- Soft sleeve round a steel stop post on a robot joint. It quiets slow contacts; in a crash the post itself takes over.
- Post: Ø26 over a length of 20 mm, between the flat face of the casting that holds it and a fixed head of Ø30.
- The steel or aluminium stop comes from the side, at any angle round the post.
- It should give at least 3 mm before metal meets the head.
- Free space round the post: Ø39.5, as a stop comes that close in normal travel.
- It is put on and replaced by hand, without glue. One M8 screw through the post's middle frees the post, and the sleeve goes on from its foot, which is no thicker than Ø26.
- Oil mist and grinding dust.
- Two per robot, so 1,000 a year.

The head has a radius of 15 mm. An outside of Ø38 stands 4 mm proud of it, so the sleeve gives almost 4 mm before steel meets, and it still fits the free space. With the post at Ø26 the wall is 6 mm.

The post's own head keeps the sleeve in place. The sleeve can't be pushed over it by hand: it would have to stretch from 26 to 30 mm, about 15% at the bore and 11% through the wall. Even a TPU of 85 Shore A then pulls with about 2 MPa. With half the length stretched, that is 2 x 6 x 10 = 120 N round the ring, 2π x 120 = 750 N on the head and, at a friction of 0.4, a push of 300 N. So the post comes out and the sleeve slides on from its foot, where only the narrow end has to stretch, by 0.4 mm. TPU resists oil and abrasion better than soft rubber. The length is the full 20 mm between casting and head, so it can't slide.

It is round because the stop can come from any side, and it may turn and wear evenly.

At 1,000 a year a simple mould pays. Inside and outside both narrow by 0.2 mm on the radius towards one end. That frees the part from cavity and core, and makes the narrow end grip the post.

The part in CadQuery (millimetres):

```python
"""Stop buffer. Gives 4 before the post's steel head meets."""

import cadquery as cq

STOP_D = 26
BUFFER_D = 38
BUFFER_H = 20
BUFFER_PROFILE = [(STOP_D / 2, 0), (BUFFER_D / 2, 0), (BUFFER_D / 2 - 0.2, BUFFER_H), (STOP_D / 2 - 0.2, BUFFER_H)]

buffer = cq.Workplane("XZ").polyline(BUFFER_PROFILE).close().revolve(360, (0, 0, 0), (0, 1, 0))

result = buffer
```
